Water leaves a tight elbow swirling, and a swirling jet breaks up soon after the nozzle. This insert calms the flow inside a water cannon's barrel.

- Barrel bore: 25 mm, open at the inlet end, with a tapering shoulder 78 mm in, where it narrows to 21 mm.
- The insert goes in from the inlet end and must stay put without loose parts, also when the valve opens suddenly.
- Flow 5 L/s; the loss must be small, since supply pressure is only 0.6 MPa.
- The barrel is aluminium and can stand wet for years.
- Grit from an old pipe should pass through.
- 800 a year.

The section is the same along the whole length, so it is an extrusion in 6063, cut off and turned on the outside. Aluminium in an aluminium barrel gives no galvanic pair.

Three radial vanes, 1 mm thick, split the flow into three sectors. Three are enough to stop rotation, and they leave wide passages for grit. Each passage has a hydraulic diameter of about 11 mm, so the 50 mm length is between four and five diameters.

The open area is about 367 mm², which puts the water at 0.005 / 0.000367 = 13.6 m/s. More vanes would raise that.

The outside is turned to 25.06 mm and pressed into the 25 mm bore, up to the shoulder. The flow pushes it against that shoulder, so it can't travel to the nozzle. The shell is 1.2 mm thick.

The model, in OpenSCAD:

```openscad
// Straightener.

$fn = 96;

STRAIGHTENER = [25.06, 22.6, 50];  // outside, inside, length
VANE_T = 1;
VANES = 3;
edge = 0.3;
eps = 0.01;

outside = STRAIGHTENER[0];
length = STRAIGHTENER[2];

module body() {
    rotate_extrude()
        polygon([
            [0, 0],
            [outside / 2 - edge, 0],
            [outside / 2, edge],
            [outside / 2, length - edge],
            [outside / 2 - edge, length],
            [0, length]
        ]);
}

module straightener_cells() {
    difference() {
        circle(d = STRAIGHTENER[1]);
        for (i = [0 : VANES - 1])
            rotate(i * 360 / VANES)
                translate([0, -VANE_T / 2])
                    square([STRAIGHTENER[1], VANE_T]);
    }
}

difference() {
    body();
    translate([0, 0, -eps])
        linear_extrude(length + 2 * eps)
            straightener_cells();
}
```
